This rib stands in a drone's wing above the pod, near its side, and passes the pull of one wing screw into the spars. The section is 351 mm in chord, 12.8% thick and 3.8% cambered, with skins of 1.0 mm above and 0.8 below. Positions are from the leading edge, and heights from the chord line. Spar tubes of 28 and 12 mm pass at 182.8 mm (12 high) and 292.8 mm (7 high). The screw's post has a tenon 16 × 8 mm, centred at 242.7 mm and 7 high, tilted 2° to the chord; it brings up to 350 N, shared with a second rib. Two 2 mm stringers cross the top at 88.8 and 306.8 mm; three end here, at 141, 198 and 255. Four 4.5 mm power leads and up to three thin cables pass between 204 and 227 mm. The first 27 mm must stay clear for a nose block. Yearly need: 200.

The rib's accuracy decides where the spars and the screw post sit, and a laser puts every hole in one cut. I use 3 mm plywood, bonded to tubes and skins.

Half the screw's load, 175 N, bears on 16 × 3 mm of wood at the tenon: 3.6 MPa. The tenon's slot is 16.2 × 8.2 mm and turned 2°, because the post stands upright while the wing is set at an angle.

The spar holes are 0.2 mm over the tubes for glue. About 4 mm of wood is left under the main spar and nearly 6 mm above it. Above the rear spar only 1.2 mm is left. That spar takes 95 of the 175 N, which the glue round its tube carries at 0.8 MPa, but the thin strip can snap before it is bonded, so the rib must be slid on with care.

Notches 4 mm deep in the top edge let the stringers drop in and space the ribs. A 27 × 20 mm window passes the wiring, and two larger ones ahead of the spar save mass. Each leaves roughly 5 mm at the skins, and all three keep clear of the places where stringers end. The rib starts behind the nose block.

The model, in OpenSCAD:

```openscad
// Outer pod rib. X runs aft from a point 70.8 mm behind the leading edge, and Z up from the chord line.

$fn = 96;
eps = 0.01;

BOND = 0.2;  // glue line
THIN_PLY = 2;
PLY = 3;
PLAY = 0.2;  // of a tab in its slot
WING_Z = 335;
INCIDENCE = 2;
FLAT_Y = 135;  // the chord is constant over the pod
LEADING_X = -90;  // where the edge would meet the centre line
LEADING_SWEEP = 0.142;  // mm aft for each mm of span
TRAILING_X = 276;
TRAILING_SWEEP = 0.03;
WING_FOIL = [0.128, 0.038];  // thickness and camber as shares of the chord
EDGE = 1.2;  // half the thickness of a trailing edge
CENTRE_SKIN = [1.0, 0.8];  // above and below the chord; lift compresses the upper skins, so they are thicker
SKIN_GLUE = 0.12;  // from a skin to the edge of a rib, a stringer or a frame
HUMP = 17;  // the trailing edge rises into the rear deck
HUMP_FROM = 0.81;  // from this share of the chord on
NOTCH = [[-80, 154], [-48, 108]];  // the leading edge is cut back for the front deck
SPAR = [112, 12, 28];  // x, z, outside
REAR_SPAR = [222, 7, 12];
POST = 16;
POST_Z = 326;
TENON = [6, 8];  // above a post's foot, and its height; it passes through the rib on each side
POST_X = 172;
RIB_Y = 129.5;
STRINGERS = [18, 236];  // x of the nose and trailing stringers
LAP = 4;

RIB_START = NOTCH[1][0] + 4.3;
POD_RIB_END = 256;
CABLE_WAY = [132, 159];
WINDOWS = [[-25, 10], [26, 64], CABLE_WAY];  // from x to x, on the mean line

nose = LEADING_X + LEADING_SWEEP * FLAT_Y;
tail = TRAILING_X + TRAILING_SWEEP * FLAT_Y;
chord = tail - nose;
rib_hump = HUMP * (1 - pow((RIB_Y + PLY / 2) / FLAT_Y, 2));
rib_inset = [CENTRE_SKIN[0] + SKIN_GLUE, CENTRE_SKIN[1] - CENTRE_SKIN[0]];  // from the outside to a rib's edge, and how much more below


// The aerofoil section. side is 1 above the chord and -1 below it; heights count away from the chord.
function share(x) = max((x - nose) / chord, 0);

function half_thickness(s) =  // NACA four-digit
    5 * WING_FOIL[0] * (0.2969 * sqrt(s) - 0.126 * s - 0.3516 * pow(s, 2) + 0.2843 * pow(s, 3) - 0.1036 * pow(s, 4));

function mean_line(s) =
    WING_FOIL[1] * (s < 0.4 ? (0.8 * s - s * s) / 0.16 : (0.2 + 0.8 * s - s * s) / 0.36);

function height(x, side, hump = 0) =
    let (s = share(x))
    chord * (half_thickness(s) + side * mean_line(s)) + EDGE * sqrt(s)
    + (side > 0 ? hump * pow(max(s - HUMP_FROM, 0) / (1 - HUMP_FROM), 1.7) : 0);

function middle(x) = (height(x, 1) - height(x, -1)) / 2;

// The point that lies wall under the surface; t runs from 0 at the nose to 1 at the tail.
function under(t, side, wall) =
    let (
        x = nose + chord * t * t,
        x2 = nose + chord * (t + 1e-5) * (t + 1e-5),
        z = height(x, side, rib_hump),
        d = [x2 - x, height(x2, side, rib_hump) - z],
        way = d / norm(d)
    )
    [x + wall * way[1], z - wall * way[0]];

function points(side, wall, end, count, more = 0) =
    let (
        first = [for (k = [0:199]) if (under((k + 1) / 200, side, wall)[1] > 0) k][0] / 200,
        last = sqrt((end - nose) / chord)
    )
    [for (k = [0:count])
        let (p = under(first + (last - first) * k / count, side, wall + more * (k > 5 ? 1 : k > 0 ? 0.66 : 0)))
        [p[0], side * p[1]]];

// The z to which a stringer reaches under the upper skin.
function lining(x) =
    let (rise = height(x + 0.5, 1) - height(x - 0.5, 1))
    height(x, 1) - (CENTRE_SKIN[0] + SKIN_GLUE) * norm([1, rise]);


// A smooth cubic curve through points; the tangents settle by relaxation.
function first_tangents(p) =
    let (n = len(p) - 1)
    [for (i = [0:n])
        i == 0 ? (-11 * p[0] + 18 * p[1] - 9 * p[2] + 2 * p[3]) / 6
        : i == n ? (11 * p[n] - 18 * p[n - 1] + 9 * p[n - 2] - 2 * p[n - 3]) / 6
        : (p[i + 1] - p[i - 1]) / 2];

function relax(p, m, rounds = 40) =
    rounds == 0 ? m
    : relax(p, [for (i = [0:len(p) - 1])
        i == 0 || i == len(p) - 1 ? m[i]
        : (3 * (p[i + 1] - p[i - 1]) - m[i - 1] - m[i + 1]) / 4], rounds - 1);

function spline(p, steps = 24) =
    let (m = relax(p, first_tangents(p)), n = len(p) - 1)
    [for (i = [0:n - 1], k = [0:steps - 1])
        let (u = k / steps, v = 1 - u)
        p[i] * (1 + 2 * u) * v * v + m[i] * u * v * v + p[i + 1] * u * u * (3 - 2 * u) - m[i + 1] * u * u * v,
     p[n]];


module whole(wall, more, end) {
    upper = points(1, wall, end, 14);
    lower = points(-1, wall, end, 14, more);
    polygon(spline([for (k = [14:-1:1]) upper[k], for (p = lower) p]));
}

module window(a, b) {
    high = round(min([for (x = [a + 4, b - 4]) height(x, 1) + height(x, -1)])) - 13;
    r = min(high / 2 - 0.5, 6);
    translate([(a + b) / 2, middle((a + b) / 2)])
        offset(r = r)
            square([b - a - 2 * r, high - 2 * r], center = true);
}

module outline() {
    intersection() {
        whole(rib_inset[0], rib_inset[1], POD_RIB_END + 2);
        translate([RIB_START, -50])
            square([POD_RIB_END - RIB_START, 100]);
    }
}

module rib() {
    rotate([90, 0, 0])
        linear_extrude(PLY, center = true)
            difference() {
                outline();

                for (tube = [SPAR, REAR_SPAR])
                    translate([tube[0], tube[1]])
                        circle(d = tube[2] + BOND);

                for (w = WINDOWS)
                    window(w[0], w[1]);

                // The slots in the top edge for the stringers that cross the rib.
                for (x = STRINGERS)
                    translate([x, lining(x)])
                        square([THIN_PLY + PLAY, 2 * LAP], center = true);

                // The post stands upright while the wing is set at its incidence.
                rotate(INCIDENCE)
                    translate([POST_X, POST_Z + TENON[0] + TENON[1] / 2 - WING_Z])
                        square([POST + PLAY, TENON[1] + PLAY], center = true);
            }
}

rib();
```
